Two removable panels, one above the other, close each side of a floor cabinet. This rail lies between them: the lower panel latches into it and the upper one stands on it. Datums are the cabinet's side face, the middle of the rail's length, and the floor.
- It fills the height from 967 to 1070 mm, between two posts 966 mm apart and 20 mm wide.
- Lower panel: a latch bolt 30 mm wide and 3 mm thick rises at the middle to 972 mm. Its outer face is 10 mm in. The panel must not rattle outward.
- Upper panel, 7 kg: two tabs, 30 x 1 mm, hang 8 mm down, 330 mm each side of the middle, 14.5 mm in.
- An M5 earth stud points down beneath the upper panel, 40 mm from the middle, 12 mm in.
- Two uprights pass 20 mm in and need joining to it.
- Two cross bars for cables butt against it between 1010 and 1060 mm.
- 1,000 a year, indoors.

Latch below, sill above: a channel that opens inward gives a flange for each. It is folded from 2 mm DC01 steel, laser cut, then welded into the frame and powder coated with it.

The flanges are 20 mm wide. They match the posts and just reach the uprights, which are welded to their edges. The 99 mm between the flanges leaves the web free for both cross bars.

The latch slot in the lower flange is 6 x 34 mm. Its outer edge lies 9.8 mm in, so the bolt has only 0.2 mm of outward play. Behind the bolt 2.8 mm is left. The bolt ends 3 mm above the 2 mm flange.

In the upper flange, slots of 3 x 32 mm give each tab 1 mm all round, and a 5 mm hole takes the pressed-in earth stud.

The model, in build123d:

```python
"""Side rail. x = 0 is the cabinet's side face, with the inside toward -x; z = 0 is the rail's underside, 967 mm above the floor."""

from functools import cache
from build123d import *

BOND_STUD_D = 5
WIDTH = 300
SIDE_X = WIDTH / 2
POST_W = 20
OPENING_Y = 483  # half the clear length between the posts
INNER_X = SIDE_X - POST_W
RAIL_H = 103
RAIL_T = 2
PANEL_T = 1
PANEL_D = 19
PANEL_X = INNER_X + PANEL_D
TAB_Y = 330
TAB_W = 30
TAB_DEPTH = 13
TAB_SLOT = (3 * PANEL_T, TAB_W + 2)
RELIEF = 2
BOLT_W = 30
BOLT_DEPTH = 9
BOLT_SLOT = (6, BOLT_W + 2 * RELIEF)
BOLT_PLAY = 0.2
PANEL_BOND_X, PANEL_BOND_Y = 12, 40  # stud in the rail under each panel
THROUGH = 2500


def strip(points, t, plane, r=None):
    """Section of folded sheet: points run along one face, the metal lies to their left, r is the inside radius."""
    r, face = r or t, [Vector(p) for p in points]
    ways = [(b - a).normalized() for a, b in zip(face, face[1:])]
    lefts = [Vector(-w.Y, w.X) for w in (ways[0], *ways, ways[-1])]
    back = [p + (m + n) * (t / (1 + m.dot(n))) for p, m, n in zip(face, lefts, lefts[1:])]
    with BuildSketch(plane) as section:
        Polygon(*face, *reversed(back), align=None)
        for k in range(1, len(face) - 1):
            outer, inner = (face[k], back[k]) if ways[k - 1].cross(ways[k]).Z > 0 else (back[k], face[k])
            fillet(section.vertices().sort_by_distance(inner)[0], r)
            fillet(section.vertices().sort_by_distance(outer)[0], r + t)
    return section.sketch


def holes(plane, spots, d, reach=THROUGH):
    """Round holes that go reach to both sides of the plane."""
    with BuildSketch(plane) as pattern:
        with Locations(*spots):
            Circle(d / 2)
    extrude(pattern.sketch, reach, both=True, mode=Mode.SUBTRACT)


def windows(plane, spots, w, h, r=0, reach=THROUGH):
    """Rectangular openings that go reach to both sides of the plane."""
    with BuildSketch(plane) as pattern:
        with Locations(*spots):
            RectangleRounded(w, h, r) if r else Rectangle(w, h)
    extrude(pattern.sketch, reach, both=True, mode=Mode.SUBTRACT)


def rail_channel(high):
    extrude(strip([(-POST_W, 0), (0, 0), (0, high), (-POST_W, high)], RAIL_T, Plane.XZ), OPENING_Y, both=True)


def lintel():
    """The flange over a panel, with the slot for its latch's bolt."""
    windows(Plane.XY, [(PANEL_X - SIDE_X - BOLT_DEPTH + BOLT_PLAY - BOLT_SLOT[0] / 2, 0)], *BOLT_SLOT, reach=RAIL_T)


def sill(z):
    """The flange that a panel stands on: slots for its tabs, and a hole for its bonding stud."""
    windows(Plane.XY.offset(z), [(PANEL_X - SIDE_X - TAB_DEPTH - PANEL_T / 2, y) for y in (-TAB_Y, TAB_Y)], *TAB_SLOT, reach=RAIL_T)
    holes(Plane.XY.offset(z), [(-PANEL_BOND_X, PANEL_BOND_Y)], BOND_STUD_D, RAIL_T)


@cache
def make_side_rail():
    with BuildPart() as rail:
        rail_channel(RAIL_H)
        sill(RAIL_H)
        lintel()
    return rail.part


result = make_side_rail()
```
